Grit and spray must stay out of a greased ball bearing, while old grease must be able to get out when fresh grease is pumped in. This piece closes one side of it. It is built on a flat steel ring, 104 mm inside, 129 mm outside and 0.8 mm thick, whose inner face lies 16 mm from the ball plane.

The fixed bearing ring offers a groove of 133 mm diameter from 16 to 19 mm, with 0.5 mm root radii, behind a land of 131.8 mm with a 30 degree lead-in. The shaft side is a ground shoulder of 94 mm diameter turning at 500 rpm. A dirt disc spins from 20 mm outwards. Temperatures run from -15 to 80 °C, and the yearly number is 20,000.

Nitrile resists grease over this temperature range and takes the 2.5 m/s at the shoulder. It is compression moulded onto the steel ring.

The rim is 133.8 mm across, 0.4 mm tight a side in its groove. It starts at 131.8 mm on the inner face, so it enters the land easily and is squeezed from there. The lip's free bore is 93 mm, so it presses on the shoulder by its own stretch. It leans away from the balls: grease from inside lifts it, and dirt from outside doesn't. It ends at 19 mm, 1 mm short of the spinning disc.

Eight 2.5 mm holes are left by pins that hold the steel down in the mould, and the steel itself closes them. The 0.5 mm step at the lip's root comes from the spigot that centres the steel.

The model, in FreeCAD:

```python
"""Seal."""

import FreeCAD as App
import Part
from FreeCAD import Vector
import math

INNER_R = 47
SHOULDER_R = 63
SEAL_Z0, SEAL_Z1, GROOVE_R, LAND_R, ROOT_R = 16, 19, 66.5, 65.9, 0.5
CARRIER_T, CARRIER_R0, CARRIER_R1 = 0.8, 52, 64.5
SPIGOT_H, HOLD_D, HOLD_R, HOLDS = 0.5, 2.5, 58, 8  # marks of the mould, whose spigot centres the carrier and whose pins hold it down
SEAL_T, LIP_ROOT, LIP_Z, LIP_T = 2, 50.5, 19, 1
LIP_GRIP = 0.5
RIM_GRIP = 0.4


def make_seal_carrier():
    base = Vector(0, 0, SEAL_Z0)
    outer = Part.makeCylinder(CARRIER_R1, CARRIER_T, base)
    return outer.cut(Part.makeCylinder(CARRIER_R0, CARRIER_T, base))


rim, lip, web = GROOVE_R + RIM_GRIP, INNER_R - LIP_GRIP, SEAL_Z0 + SEAL_T
profile = [(LIP_ROOT, SEAL_Z0 + SPIGOT_H), (CARRIER_R0, SEAL_Z0 + SPIGOT_H), (CARRIER_R0, SEAL_Z0), (LAND_R, SEAL_Z0),
           (rim, SEAL_Z0 + 1), (rim, SEAL_Z1 - ROOT_R), (rim - ROOT_R, SEAL_Z1), (SHOULDER_R + 1, SEAL_Z1), (SHOULDER_R, web),
           (LIP_ROOT, web), (lip + LIP_T, LIP_Z), (lip, LIP_Z), (lip, LIP_Z - LIP_T / 2)]
points = [Vector(r, 0, z) for r, z in profile]
face = Part.Face(Part.makePolygon(points + points[:1]))
seal = face.revolve(Vector(0, 0, 0), Vector(0, 0, 1), 360)

for i in range(HOLDS):
    a = 2 * math.pi * i / HOLDS
    base = Vector(HOLD_R * math.cos(a), HOLD_R * math.sin(a), SEAL_Z0 - 1)
    seal = seal.cut(Part.makeCylinder(HOLD_D / 2, SEAL_Z1 - SEAL_Z0 + 2, base))
seal = seal.cut(make_seal_carrier())

result = seal
Part.show(result)
```
